Three status lamps (green, red, blue) sit on a circuit board behind the tail wall of a small robot. Bring their light to the outside.

The wall is 3 mm thick and has three holes of 2.3 mm in a row, 4 mm apart. It curves slightly: a flat part laid across the holes touches it at the end away from the push button and stands 0.9 mm off at the other. The board's top is 2 mm below the holes' axes, and its edge is about 1 mm inside the wall. Keep within 3 mm of the wall, since the lamps follow. A push button's flange begins 9 mm to one side of the middle hole.

Nothing should stand out of the wall, where a pet could chew it, and fingers will press on it from outside. The robot works from -5 to 60 °C. 30,000 a year.

Three loose rods of this size would be slow to fit, so one bar carries all three pipes at 4 mm pitch and they go in together. Clear polycarbonate passes the light and does not crack when pressed. It is injection-moulded, with the pipes in a polished cavity.

Each pipe is 2 mm across, which leaves 0.15 mm all round in its hole, and 3.2 mm long. On the curved wall, the ends then lie between flush and 0.6 mm under the skin. A small chamfer helps it find the hole.

The bar is 11.4 × 3.2 × 1.4 mm. It is wider than the holes, so the pipes cannot come out through the wall, and it gives glue a surface inside. A finger pushes the bar inward, off the wall, and only the glue holds it there. Round the holes that is 11.4 × 3.2 - 3 × 4.15 = 24 mm², so a push of 10 N puts about 0.4 MPa on it, which is little for a structural glue. It must be a glue that fills the gap of up to 0.9 mm and does not craze polycarbonate. Its lower edge is 1.6 mm under the axes and clears the board by 0.4 mm. Its end stays over 3 mm from the button's flange.

The shared bar lets a little light cross between lamps. Their colours differ, so I accept that, subject to a look in the dark.

CAD program (FreeCAD, mm):

```python
"""Light pipe. x runs along the row of holes from the push button's axis, with the middle pipe at 13; y is up from the holes' axes, and z points out through the wall from the bar's outer face."""

import FreeCAD as App
import Part
from FreeCAD import Vector

EDGE = 0.3
PIPE_YS = (9, 13, 17)
PIPE_D = 2
PIPE_L = 3.2

length = PIPE_YS[-1] - PIPE_YS[0] + 3.4
bar = Part.makeBox(length, 3.2, 1.4, Vector(PIPE_YS[1] - length / 2, -1.6, -1.4))
pipes = [Part.makeCylinder(PIPE_D / 2, PIPE_L, Vector(y, 0, 0)) for y in PIPE_YS]
pipe = bar.multiFuse(pipes).removeSplitter()
pipe = pipe.makeChamfer(EDGE, [e for e in pipe.Edges if e.CenterOfMass.z > PIPE_L - 0.01])

result = pipe
Part.show(result)
```
